We need 1,200 bases a year to carry the core and bearings of an open, air-cooled propeller motor. From the arm's face (z = 0), eight M5 bolts sit on a 60 mm circle. Two 17 × 35 × 10 bearings start at z = 7 and 47; the rear takes 550 N forward, while the front slides on a wave washer needing 2 mm and is held by a 1.5 mm O-ring cord. The core, bore 96, fills z = 20 to 50 with a 3 × 12 key and passes on 29 N m; its coils reach out to radius 63.1 and, within radius 62, back to z = 11.

A 49 mm cover lies in a recess 4 mm deep, with six M2.5 screws on 41.6. Leads leave at z = 6.5 through a 28 × 8.4 grommet with an 18 × 3 × 1 rib, its clamp held by two M3 screws 37.4 apart, 63.2 out along the leads. The rotor turns beyond z = 19. Expect rain.

The bearing seats and core seat need machining whatever the blank, so at 1,200 a year I turn the base from 6061 bar and mill the openings, then anodise it. A casting tool would save little.

A tube, 43 mm across between the spokes and 42 mm in front of them, holds both bearings. Eight spokes, 3 mm thick, join it to the core's seat and leave the rest open for air, which enters between fins that start 3 mm above the arm. The core seat is 95.94 mm, leaving 0.03 mm all round for adhesive. At 29 N m the bond carries 604 N over 9,000 mm², or 0.07 MPa, and a 1 mm ledge sets the core's height.

The rear bearing seat is 34.98 mm for a press fit against a shoulder; the front is 35.02 mm, so that ring can slide. Its O-ring groove is 1.2 mm deep and squeezes the cord by a fifth. A channel down to z = 9.9 clears the coils. The M5 threads run through the full 12 mm foot.

The part in CadQuery (millimetres):

```python
"""Stator base."""

from math import asin, cos, degrees, radians, sin
import cadquery as cq

BREAK = 0.3  # broken edges
LEAD_IN = 0.5
BEARING_D = 35
BEARING_W = 10
REAR_BEARING_Z, FRONT_BEARING_Z = 7, 47
REAR_SEAT_D = BEARING_D - 0.02  # N7: this bearing takes the thrust; the cover clamps it, since the hot seat lets go
FRONT_SEAT_D = BEARING_D + 0.02  # H7: this outer ring slides, so the preload stays as the base warms
CORD_GROOVE_D = 37.4
CORD_GROOVE_W = 2
ABUTMENT_D = 31
WAVE_GAP = 2
CORE_BORE = 96
CORE_L = 30
CORE_Z = 20
CORE_TOP = CORE_Z + CORE_L
KEY_D, KEY_L, KEY_ANGLE = 3, 12, 180  # under a tooth, where its notch takes least from the yoke
BOND = 0.03
FOOT_D, FOOT_T, FOOT_PROUD = 75, 12, 3
MOUNT_PCD, MOUNT_HOLES, MOUNT_THREAD, MOUNT_CSK = 60, 8, 5, 5.8
FINS, FIN_W, FIN_D, FIN_TIP_Z, FIN_TOP, FIN_KNEE_D, FIN_ROOT_D = 16, 6, 137, 9, 14.5, 118, 77
ARCH_Z, ARCH_CORNER = 17, 3.2  # the gaps between the fins reach under the core's shoulder
TUBE_D, TUBE_TOP = 42, FRONT_BEARING_Z + BEARING_W
CORE_SEAT_D, CORE_SEAT_BORE, SHOULDER_D = CORE_BORE - 0.06, 92, 98
SPOKES, SPOKE_W, SPOKE_CORNER, SPOKE_ROOT_D = 8, 3, 5.2, TUBE_D + 1
CHANNEL_D, CHANNEL_Z, CHANNEL_STEP = 125, 9.9, 1  # room for the coils' ends and links
COVER_D = 49
COVER_SEAT = 4
COVER_PCD = 41.6
COVER_SCREWS = 6
COVER_PLAY = 0.4
COVER_TAP_L, COVER_DRILL_L = 5.5, 6.5
EXIT_ANGLE = -22.5
LEAD_Z = 6.5
GROMMET_X, GROMMET_L, GROMMET_W, GROMMET_H = CHANNEL_D / 2, 5, 28, 8.4
RIB_L, RIB_W, RIB_H = 18, 3, 1  # keys the grommet to the base against a pull on the leads
PAD_Z = 9.5
CLAMP_W = 7
CLAMP_X, CLAMP_SCREW_Y = 63.2, 18.7
COVER_SCREW = (2.5, 5.6, 8, 1.5)  # ISO 10642
CLAMP_SCREW = (3, 5.5, 8, 2.5)  # ISO 4762
PITCH = {2.5: 0.45, 3: 0.5, 4: 0.7, 5: 0.8}


def polar(r, angle):
    return (r * cos(radians(angle)), r * sin(radians(angle)))


def sector(count, rib, r_in, r_out, corner, height, steps=1):
    """The opening between two parallel-sided ribs of a wheel with count ribs, about the x axis."""
    half = 180 / count * steps
    a_in = half - degrees(asin(rib / 2 / r_in))
    a_out = half - degrees(asin(rib / 2 / r_out))
    return (
        cq.Workplane("XY")
        .moveTo(*polar(r_in, -a_in))
        .lineTo(*polar(r_out, -a_out))
        .threePointArc((r_out, 0), polar(r_out, a_out))
        .lineTo(*polar(r_in, a_in))
        .threePointArc((r_in, 0), polar(r_in, -a_in))
        .close()
        .extrude(height)
        .edges("|Z")
        .fillet(corner)
    )


def turned(body, angle):
    return body.rotate((0, 0, 0), (0, 0, 1), angle)


REAR_SHOULDER_Z = REAR_BEARING_Z + BEARING_W


def base_front():
    """The base's front from the fins' edge to the bearing's mouth."""
    seat, tube = CORE_SEAT_D / 2, TUBE_D / 2
    return [(FIN_D / 2, FIN_TOP), (SHOULDER_D / 2, FIN_TOP), (SHOULDER_D / 2, CORE_Z), (seat, CORE_Z), (seat, CORE_TOP - LEAD_IN),
            (seat - LEAD_IN, CORE_TOP), (tube, CORE_TOP), (tube, TUBE_TOP - BREAK), (tube - BREAK, TUBE_TOP)]


def front_seat():
    seat = FRONT_SEAT_D / 2
    return [(seat + LEAD_IN, TUBE_TOP), (seat, TUBE_TOP - LEAD_IN), (seat, WAVE_Z), (ABUTMENT_D / 2, WAVE_Z)]


def base_rear():
    """The base's rear from the foot's edge to the fins' edge."""
    return [(FOOT_D / 2 - LEAD_IN, 0), (FOOT_D / 2, LEAD_IN), (FOOT_D / 2, FOOT_PROUD), (FIN_KNEE_D / 2, FOOT_PROUD), (FIN_D / 2, FIN_TIP_Z)]


def spoke_pocket():
    return sector(SPOKES, SPOKE_W, SPOKE_ROOT_D / 2, CORE_SEAT_BORE / 2, SPOKE_CORNER, CORE_TOP - FOOT_T).translate((0, 0, FOOT_T))


def fin_gap(height, steps=1, r_out=FIN_D / 2 + 8):
    return sector(FINS, FIN_W, FIN_ROOT_D / 2, r_out, ARCH_CORNER, height, steps)


def fin_gap_angles():
    """All gaps but the two that open into one for the leads."""
    return [EXIT_ANGLE + (k + 0.5) * 360 / FINS for k in range(1, FINS - 1)]


WAVE_Z = FRONT_BEARING_Z - WAVE_GAP
CORD_Z = FRONT_BEARING_Z + BEARING_W / 2
RIB_X = GROMMET_X + GROMMET_L / 2
NOTCH_Z = LEAD_Z + GROMMET_H / 2
AT_EXIT = cq.Plane(origin=(0, 0, 0), xDir=(*polar(1, EXIT_ANGLE), 0), normal=(0, 0, 1))

seat, land, recess = REAR_SEAT_D / 2, ABUTMENT_D / 2, (COVER_D + COVER_PLAY) / 2
thread = COVER_SCREW[0]
base = (
    cq.Workplane("XZ")
    .polyline([(recess + BREAK, 0), *base_rear(), *base_front(), *front_seat(), (land, REAR_SHOULDER_Z),
               (seat, REAR_SHOULDER_Z), (seat, COVER_SEAT + LEAD_IN),
               (seat + LEAD_IN, COVER_SEAT), (recess, COVER_SEAT), (recess, BREAK)])
    .close()
    .revolve(360, (0, 0, 0), (0, 1, 0))
)
base = base.cut(
    cq.Workplane("XY", origin=(0, 0, CORD_Z - CORD_GROOVE_W / 2)).circle(CORD_GROOVE_D / 2).extrude(CORD_GROOVE_W)
)

# Spokes
pocket = spoke_pocket()
for k in range(SPOKES):
    base = base.cut(turned(pocket, (k + 0.5) * 360 / SPOKES))

# Channel for the coils' ends
base = base.cut(
    cq.Workplane("XY", origin=(0, 0, CHANNEL_Z))
    .circle(CHANNEL_D / 2)
    .circle(SHOULDER_D / 2)
    .extrude(FIN_TOP - CHANNEL_Z)
)
base = base.cut(
    cq.Workplane("XY", origin=(0, 0, FIN_TOP - CHANNEL_STEP))
    .circle(CHANNEL_D / 2 + CHANNEL_STEP)
    .circle(SHOULDER_D / 2)
    .extrude(CHANNEL_STEP)
)

# Fins, with the air inlets between them
gap = fin_gap(ARCH_Z)
for angle in fin_gap_angles():
    base = base.cut(turned(gap, angle))
base = base.cut(turned(fin_gap(ARCH_Z, 2, CHANNEL_D / 2), EXIT_ANGLE))

# Bridge for the lead clamp
base = base.cut(turned(fin_gap(PAD_Z, 2), EXIT_ANGLE))
base = base.cut(cq.Workplane(AT_EXIT).center(CLAMP_X, 0).rect(3 * CLAMP_W, GROMMET_W).extrude(NOTCH_Z))
base = base.cut(
    cq.Workplane(AT_EXIT)
    .pushPoints([(CLAMP_X, -CLAMP_SCREW_Y), (CLAMP_X, CLAMP_SCREW_Y)])
    .circle(CLAMP_SCREW[0] / 2)
    .extrude(ARCH_Z)
)
base = base.cut(
    cq.Workplane(AT_EXIT).workplane(offset=NOTCH_Z).center(RIB_X, 0).slot2D(RIB_L, RIB_W, 90).extrude(RIB_H)
)

# Groove for the core's key
base = base.cut(
    cq.Workplane("XY", origin=(0, 0, CORE_TOP - KEY_L))
    .pushPoints([polar(CORE_BORE / 2, KEY_ANGLE)])
    .circle(KEY_D / 2 + BOND)
    .extrude(KEY_L)
)

# Threads: ISO metric M5 for the aircraft's arm, M2.5 for the cover
base = (
    base.copyWorkplane(cq.Workplane("YX"))
    .polarArray(MOUNT_PCD / 2, 180 / MOUNT_HOLES, 360, MOUNT_HOLES)
    .cskHole(MOUNT_THREAD, MOUNT_CSK, 90, FOOT_T)
)
for diameter, depth in ((thread, COVER_TAP_L), (thread - PITCH[thread], COVER_DRILL_L)):
    base = base.cut(
        cq.Workplane("XY", origin=(0, 0, COVER_SEAT))
        .polarArray(COVER_PCD / 2, 0, 360, COVER_SCREWS)
        .circle(diameter / 2)
        .extrude(depth)
    )

result = base
```
